We need the ring that clamps the front glass of an enlarger lens into its cell. It is also the face that the user sees round the glass.

All depths are in mm behind the cell's front edge. The aluminium cell has an M42 × 0.5 internal thread down to 2.2, a floor at 3.5 and, below that, a hole 35 across. The glass is 32.8 across and bulges forward with a radius of 33.8; its vertex lies at 0.9. The ring has to press on the glass, never on the cell's floor, and must leave at least 31 across clear for light, some of it up to 24° off the axis.

It is tightened on the bench with a rubber cone and then locked with varnish. It should reflect little light and stay below the cell's edge.

The ring reaches down to the glass with a narrow boss and carries its thread on a wide rim. The boss is 34.4 mm across, so it enters the 35 mm hole freely. The rim stops 0.3 mm above the cell's floor, so all the clamping force goes into the glass.

A bevel 0.5 mm wide, tangent to the glass at radius 16 mm, takes that force. It ends inside the glass's rim, so the edge is not loaded. The opening is 31.5 mm.

After about 2 mm it flares as a cone to 41.4 mm, which cuts off less of the oblique light than a straight bore would. It has no spanner notches, since the rubber cone grips the face.

Brass C360 turns cleanly and runs well in an aluminium thread. Seat, bore and thread are cut in one chucking, and black lacquer dulls the face.

CAD program (FreeCAD, mm):

```python
"""Name ring.

z runs forward from the lens's rear face; the cell's front edge is at z = 42, so a depth behind it is 42 - z.
Names in _H are heights over the iris plane, at IRIS_Z.
"""

import FreeCAD as App
import Part
from FreeCAD import Vector
from math import sqrt

IRIS_Z = 21
EDGE = 0.3
CROWN_CURVE = 33.8
CROWN_T = 7
FLINT_T = 3.5
AIR_T = 2.8
MENISCUS_H = 6.8
FLINT_H = MENISCUS_H + AIR_T
CEMENT_H = FLINT_H + FLINT_T
CROWN_H = CEMENT_H + CROWN_T
OPENING_R = 15.75
NAME_R, NAME_Z, NAME_LOW_Z = 21, 41.5, 39.1  # the name ring's rim is its M42 x 0.5 thread
NAME_BASE_Z = 38.8
BOSS_R = 17.2
SEAT_W = 0.5


def on_glass(vertex, curve, r):
    """The point at radius r of a glass face that bulges away from the iris."""
    return r, vertex - curve + sqrt(curve**2 - r**2)


def seat(vertex, curve, r):
    """Both ends of a bevel that runs outward from r and touches a glass face at its middle."""
    mid, h = on_glass(vertex, curve, r + SEAT_W / 2)
    fall = SEAT_W / 2 * mid / sqrt(curve**2 - mid**2)
    return (r, h + fall), (r + SEAT_W, h - fall)


CROWN_SEAT = seat(CROWN_H, CROWN_CURVE, OPENING_R)

bevel = [(r, IRIS_Z + h) for r, h in CROWN_SEAT]
profile = [
    *bevel, (BOSS_R, bevel[1][1]), (BOSS_R, NAME_BASE_Z), (NAME_R - EDGE, NAME_BASE_Z),
    (NAME_R, NAME_BASE_Z + EDGE), (NAME_R, NAME_Z), (NAME_R - EDGE, NAME_Z),
    (OPENING_R, NAME_LOW_Z), bevel[0],
]
wire = Part.makePolygon([Vector(r, 0, z) for r, z in profile])
ring = Part.Face(wire).revolve(Vector(0, 0, 0), Vector(0, 0, 1), 360)

result = ring
Part.show(result)
```
